This link is the driven bone of a toy robot's right leg. It hangs from the hip, carries the foot, and a crank swings it about 8 degrees each way, once a second. Sizes are from the hip axis, in the link's middle plane.

- Hip: a fixed 4 mm steel axle. The pelvis's side lies 10.9 mm inboard, and a screw head 4.7 mm outboard.
- Ankle: a 3 mm steel pin 95 mm below, between lugs 12 mm inboard and 14 mm outboard.
- Crank: a 4.6 mm pin of glass-filled nylon on a circle of 1.75 mm radius, whose centre lies 12.5 mm below and 5 mm behind the hip. It reaches from the inboard side to the middle plane.
- A thigh cover has to slide and turn on the link's inboard end, in a slot 7.2 mm wide.
- Loads at the ankle: 15 N backward, or 15 N sideways, which a second link of the same length shares.
- Children's use, with little grease. 100,000 a year.

Three steel or nylon parts rub in this link, so I choose acetal, injection moulded, and need no bushes.

The bar is an H section, 9 mm wide and 6.4 mm fore and aft, with 2 mm flanges and a 2.4 mm web. It is stiff both ways without thick plastic. Sideways, half of 15 N × 95 mm on 55 mm³ is 13 MPa. Backward, the moment grows up to the crank pin, which pushes with 15 × 95 / 10.75 = 133 N when it stands highest. There the bar widens into a lobe, from 44 mm below the hip; where the lobe starts, 15 × 51 / 59 is again 13 MPa.

The crank's slot is 4.8 mm wide and leaves the pin more than 0.4 mm at each end of its travel. The hip hub is 7 mm in diameter and runs inboard to 0.2 mm from the pelvis, so it carries the thigh and spaces the leg. The ankle hub fills the lugs but for 0.2 mm a side, which keeps the foot square. Its bore has only 0.1 mm of play at its middle, since that play shows in the robot's stance; the draft opens it to about 0.35 mm near the ends.

The part in FreeCAD (millimetres):

```python
"""Right drive link."""

import math
import FreeCAD as App
import Part
from FreeCAD import Vector

SEAM = 0.2  # gap between a hub's end and the pelvis or lug beside it
PLAY, RUNNING = 0.2, 0.12  # of a moulded bore on a moulded stud, and on steel
CLOSE = 0.1

X, Z = Vector(1, 0, 0), Vector(0, 0, 1)


def tan(angle):
    return math.tan(math.radians(angle))


def oblong(y0, y1, z0, z1, r=0):
    return [(y0, z0, r), (y1, z0, r), (y1, z1, r), (y0, z1, r)]


def inset(outline, by):
    """The outline, moved inward all round."""
    spots = [Vector(p[0], p[1], 0) for p in outline]
    hand = math.copysign(1, sum(a.cross(b).z for a, b in zip(spots, spots[1:] + spots[:1])))
    out = []
    for k, p in enumerate(outline):
        a = (spots[k] - spots[k - 1]).normalize()
        b = (spots[(k + 1) % len(spots)] - spots[k]).normalize()
        moved = spots[k] + Z.cross(a + b) * (hand * by / (1 + a.dot(b)))
        radius = p[2] if len(p) > 2 else 0
        out.append((moved.x, moved.y, radius and max(radius - math.copysign(1, hand * a.cross(b).z) * by, 0.2)))
    return out


def contour(outline, x):
    """A wire across the x axis, through corners (y, z) or (y, z, radius)."""
    spots, corners, edges = [Vector(x, p[0], p[1]) for p in outline], [], []
    for k, p in enumerate(outline):
        a = (spots[k - 1] - spots[k]).normalize()
        b = (spots[(k + 1) % len(spots)] - spots[k]).normalize()
        half, radius = math.acos(max(a.dot(b), -1)) / 2, p[2] if len(p) > 2 else 0
        leg, sag = radius / math.tan(half), radius / math.sin(half) - radius
        corners.append((spots[k] + a * leg, spots[k] + (a + b) * (sag / 2 / math.cos(half)), spots[k] + b * leg))
    for this, after in zip(corners, corners[1:] + corners[:1]):
        if (this[0] - this[2]).Length > 1e-6:
            edges.append(Part.Arc(*this).toShape())
        if (this[2] - after[0]).Length > 1e-6:
            edges.append(Part.LineSegment(this[2], after[0]).toShape())
    return Part.Wire(edges)


def pad(outline, start, end, draft):
    """An extrusion that has its size at start, and narrows by the draft toward end."""
    narrowed = inset(outline, abs(end - start) * tan(draft))
    return Part.makeLoft([contour(outline, start), contour(narrowed, end)], True, True)


def pin(z, *levels):
    """A round boss or hole along x, through levels (x, diameter)."""
    spots = [Vector(x, 0, z - d / 2) for x, d in levels]
    spots += [Vector(levels[-1][0], 0, z), Vector(levels[0][0], 0, z), spots[0]]
    return Part.Face(Part.makePolygon(spots)).revolve(Vector(0, 0, z), X, 360)


HIP_Z, CRANK_Z, CRANK_R = 118, 105.5, 1.75
DRIVE_Y = -5
HIP_D = 4
PIN_D = 3
CRANK_PIN = 4.6
PELVIS_HALF = 25.6
LEG_X = 37.5
LINK_L = 95
LINK_X, LINK_T, LINK_W, LINK_HUB = 36.5, 9, 6.4, 7
LINK_FLANGE, LINK_WEB = 2, 2.4  # the links are H sections, which bear a child's push on a foot from any side
LINK_LOBE = [(LINK_W / 2, -44), (9.2, -17, 4), (9.2, -7.5, 4), (LINK_W / 2, -2.2)]  # round the crank's slot
CRANK_SLOT = -DRIVE_Y, CRANK_Z - HIP_Z - CRANK_R - 0.5, CRANK_Z - HIP_Z + CRANK_R + 0.5
LUG_X = 13


def slot(y, z0, z1, d, x):
    """A slot's wire across the x axis; z0 and z1 are the centres of its round ends."""
    r = d / 2
    a, b = Vector(x, y + r, z0), Vector(x, y + r, z1)
    c, e = Vector(x, y - r, z1), Vector(x, y - r, z0)
    return Part.Wire([
        Part.LineSegment(a, b).toShape(),
        Part.Arc(b, Vector(x, y, z1 + r), c).toShape(),
        Part.LineSegment(c, e).toShape(),
        Part.Arc(e, Vector(x, y, z0 - r), a).toShape(),
    ])


LINK_HIP_END = PELVIS_HALF + SEAM - LINK_X
LINK_ANKLE_ENDS = LEG_X - LUG_X + SEAM - LINK_X, LEG_X + LUG_X - SEAM - LINK_X
LINK_GROOVE = LINK_W / 2 - LINK_FLANGE


def link(lobe, grooves):
    """A leg link, hanging from its axle at the origin; its web lies about x = 0."""
    inboard, outboard = LINK_ANKLE_ENDS
    outline = [(-LINK_W / 2, -LINK_L), (LINK_W / 2, -LINK_L), *lobe, (LINK_W / 2, 0), (-LINK_W / 2, 0)]
    bar = pad(outline, 0, LINK_T / 2, 0.6).fuse(pad(outline, 0, -LINK_T / 2, 0.6))
    for side in (1, -1):
        for groove in grooves:
            bar = bar.cut(pad(groove, side * LINK_WEB / 2, side * LINK_T / 2, -0.6))
    bar = bar.fuse(pin(0, (LINK_HIP_END, LINK_HUB - 0.28), (0, LINK_HUB), (LINK_T / 2 - 1.2, LINK_HUB - 0.1), (LINK_T / 2, LINK_W - 0.4)))
    bar = bar.fuse(pin(-LINK_L, (inboard, LINK_HUB - 0.32), (0, LINK_HUB), (outboard, LINK_HUB - 0.38)))
    bar = bar.removeSplitter()
    return bar.cut(pin(-LINK_L, (inboard, PIN_D + 0.8), (inboard + 0.3, PIN_D + 0.32), (0, PIN_D + CLOSE), (outboard - 0.3, PIN_D + 0.36), (outboard, PIN_D + 0.8)))


def hip_bore(d, end):
    return pin(0, (LINK_HIP_END, d + 1), (LINK_HIP_END + 0.5, d + 0.38), (end, d + RUNNING))


def make_left_drive_link():
    lower = [(-LINK_GROOVE, 5 - LINK_L, 0.6), (LINK_GROOVE, 5 - LINK_L, 0.6), (LINK_GROOVE, LINK_LOBE[0][1]), (6.6, -19.2, 0.6), (-LINK_GROOVE, -19.2, 0.6)]
    bar = link(LINK_LOBE, [lower, oblong(-LINK_GROOVE, 0.6, -17.2, -4.6, 0.6)])
    bar = bar.cut(hip_bore(HIP_D, LINK_T / 2))
    levels = (-LINK_T / 2, 0.4), (0.4 - LINK_T / 2, 0.04), (0, 0), (LINK_T / 2, 0.05)
    wires = [slot(*CRANK_SLOT, CRANK_PIN + PLAY + 2 * wider, x) for x, wider in levels]
    bar = bar.cut(Part.makeLoft(wires, True, True))
    return bar.removeSplitter().Solids[0]


piece = make_left_drive_link()

result = piece.mirror(Vector(0, 0, 0), X)
Part.show(result)
```
